The lower front of a furnace cabinet needs a cover that also carries the controls, with no screw heads on its face. It fills a bay 790 wide between two posts 35 deep, from 117 to 515 above the floor, flush with their fronts. Drilled tabs stand behind the posts against the bay's sides, 1.5 thick, with their 8.5 holes for M5 screws 47 behind the front face, at heights of 180 and 452; screws come from outside the bay. The welded bay may be a few millimetres out in width. A recessed control box of 384 x 137 opens through the cover at mid-width, its centre 368 above the floor. A flowmeter hangs on two 14 mm studs, 82 apart one above the other, centred 298 to the right and 370 up. Fingers press the controls with 20 N. 60 covers a year.

With no heads allowed on the face, the fixing has to move round the corner. I fold the sides back by 57, so that they reach 22 behind the posts. Each side has two 6.4 holes for pressed-in M5 nuts, 47 behind the face and 272 apart in height, opposite the tabs.

The tray is 783 wide. Beside the tabs this leaves 2 a side for shims, which take up the bay's error and keep the panel central. Top and bottom have folds of 14 for stiffness.

It is 1.52 mm DC01, laser cut, folded and powder coated, which suits 60 a year. The laser also cuts the 384 x 137 window, 52 above the panel's middle, and two 14.5 holes for the flowmeter's studs. The box's frame is welded behind the window and stiffens its edge where the controls are pressed.

The model, in build123d:

```python
"""Front panel. Its origin is the middle of the front face, 316 above the floor; x is right, y up and z forward."""

from build123d import *

SHEET = 1.52
CLINCH_HOLE = {3: 4.2, 4: 5.4, 5: 6.4}
WIDTH = 860
TUBE = 35
BAY_W = WIDTH - 2 * TUBE
FRONT_SCREW_Y = 47
FOLD_SHIM = 2
PANEL_FOLD, FRONT_FOLD = 14, 57
FRONT_W = BAY_W - 2 * (SHEET + FOLD_SHIM)
FRONT_Z = (117, 515)
FRONT_SCREWS = (180, 452)
RECESS = (384, 137)
RECESS_Z = 368
FLOWMETER_X, FLOWMETER_Z, FLOWMETER_PORTS = 298, 370, 82
FLOWMETER_STUD = 14
DOWNWARD = (Align.CENTER, Align.CENTER, Align.MAX)
RIGHT = (1, 0, 0)
LEFT = (-1, 0, 0)
REAR = (0, 1, 0)
FRONT = (0, -1, 0)


def facing(way, x=0, y=0, z=0):
    """A place whose z looks that way; on an upright face its y is up."""
    return Plane((x, y, z), x_dir=RIGHT if way[2] else (-way[1], way[0], 0), z_dir=way).location


def middle(span):
    return (span[0] + span[1]) / 2


def extent(span):
    return span[1] - span[0]


def tray(w, h, folds, t=SHEET):
    """Folded sheet with its face on z = 0 and folds (lower, right, upper, left) toward -z; inside radius t."""
    r = 2 * t
    low, right, high, left = (r if fold else 0 for fold in folds)
    flat_w, flat_h, x, y = w - left - right, h - low - high, (left - right) / 2, (low - high) / 2
    edges = (((x, -h / 2, 0), FRONT, flat_w), ((w / 2, y, 0), RIGHT, flat_h), ((x, h / 2, 0), REAR, flat_w), ((-w / 2, y, 0), LEFT, flat_h))
    with BuildPart() as sheet:
        with Locations((x, y)):
            Box(flat_w, flat_h, t, align=DOWNWARD)
        for fold, (at, out, long) in zip(folds, edges):
            if fold:
                with BuildSketch(Plane(at, x_dir=out, z_dir=(out[1], -out[0], 0))):
                    with BuildLine():
                        RadiusArc((-r, 0), (0, -r), r)
                        Polyline((0, -r), (0, -fold), (-t, -fold), (-t, -r))
                        RadiusArc((-t, -r), (-r, -t), -t)
                        Line((-r, -t), (-r, 0))
                    make_face()
                extrude(amount=long / 2, both=True)
    return sheet.part


def front_tray(span, screws, lower_fold=PANEL_FOLD):
    """A front panel, whose deep side folds carry clinch nuts behind the posts."""
    with BuildPart() as panel:
        add(tray(FRONT_W, extent(span), (lower_fold, FRONT_FOLD, PANEL_FOLD, FRONT_FOLD)))
        with Locations(*[facing(RIGHT, 0, z - middle(span), -FRONT_SCREW_Y) for z in screws]):
            Hole(CLINCH_HOLE[5] / 2)
    return panel.part


with BuildPart() as panel:
    add(front_tray(FRONT_Z, FRONT_SCREWS))
    with BuildSketch():
        with Locations((0, RECESS_Z - middle(FRONT_Z))):
            Rectangle(*RECESS)
        with Locations((FLOWMETER_X, FLOWMETER_Z - middle(FRONT_Z))):
            with GridLocations(0, FLOWMETER_PORTS, 1, 2):
                Circle(FLOWMETER_STUD / 2 + 0.25)
    extrude(amount=-SHEET, mode=Mode.SUBTRACT)

result = panel.part
```
